A child's prosthetic hand must keep its grip with the motor off. A roller lock between motor and gears does this, and you design its inner cam.

It turns inside a hardened cup of 13 mm bore, in a space 2.8 mm long. Four rollers, 2.5 mm across and 2.5 mm long, lie in two opposite pairs. A coil spring 2 mm across, centred 4.6 mm from the axis, pushes each pair apart. Load from the gear shaft must wedge two opposite rollers, either way, even if oil brings friction down to 0.07. The gear shaft is 2.96 mm across with a flat 0.98 mm from its axis.

The motor's claw has four fingers as long as the cam, one behind each roller, filling the corners beyond 3.9 mm in x and 2.1 mm in y. After about 5° of free travel, two opposite fingers must carry the cam round. Torque is 0.31 N m at most. 300 a year.

A roller between two faces holds as long as friction exceeds the tangent of half the wedge angle. I choose 7°, which holds down to 0.06. In a 13 mm cup this puts opposite ramps 7.92 mm apart. They are ground in one holding and kept to 0.01 mm, because the angle changes fast with that distance.

The cam is a cross. Above and below, two ramps fall away from a flat 3.6 mm from the axis, which just clears the spring. At the sides, lugs 3.2 mm high reach between the claw's fingers with 0.5 mm on each side, the free travel asked for.

The D-shaped bore is 3.1 mm, so the cam floats and both working rollers share the load. Each takes 0.31 / (2 × 0.0065 × tan 3.5°) = 390 N on a line contact. This needs steel hard right through: O1, profiled from flat stock 2.6 mm thick, broached, hardened, then ground on the ramps.

CAD program (OpenSCAD, mm):

```openscad
// Lock cam.

$fn = 96;

FLOAT = 0.1;  // a small gap
SPINDLE_D = 3;  // the gear shaft's nominal diameter
SPINDLE_FLAT = 1;  // its flat's nominal distance from the axis
CUP_BORE = 13;
ROLLER_D = 2.5;
RAMP_ANGLE = 22;
WEDGE_ANGLE = 7;  // a wedge of 7 degrees holds down to a friction of 0.06
ROLLER_R = (CUP_BORE - ROLLER_D) / 2;
RAMP_R = round(100 * (ROLLER_R * cos(WEDGE_ANGLE) - ROLLER_D / 2)) / 100;
CAM_T = 2.6;
CAM_D = 12.4;
CAM_FLAT = 3.6;
CAM_SIDE = 3.2;
CAM_LUG = 1.6;
CAM_CORNER = 1;
CAM_BORE = SPINDLE_D + FLOAT;  // the cam floats, so both rollers bear alike
CAM_BORE_FLAT = SPINDLE_FLAT + FLOAT / 2;

// A round with a flat on +x.
module flatted(d, flat) {
    difference() {
        circle(d = d);
        translate([flat, -d]) square(2 * d);
    }
}

// A cross: a lug on each side for the claw, and above and below two ramps with a flat between them for the spring.
module cam_outline(ramp_r = RAMP_R) {
    intersection() {
        offset(r = -CAM_CORNER) offset(delta = CAM_CORNER) union() {
            intersection() {
                square([2 * CAM_SIDE, 2 * CAM_FLAT], center = true);
                rotate(-RAMP_ANGLE) square([2 * CAM_D, 2 * ramp_r], center = true);
                rotate(RAMP_ANGLE) square([2 * CAM_D, 2 * ramp_r], center = true);
            }
            square([2 * CAM_D, 2 * CAM_LUG], center = true);
        }
        circle(d = CAM_D);
    }
}

module cam() {
    linear_extrude(CAM_T) difference() {
        cam_outline();
        flatted(CAM_BORE, CAM_BORE_FLAT);
    }
}

cam();
```
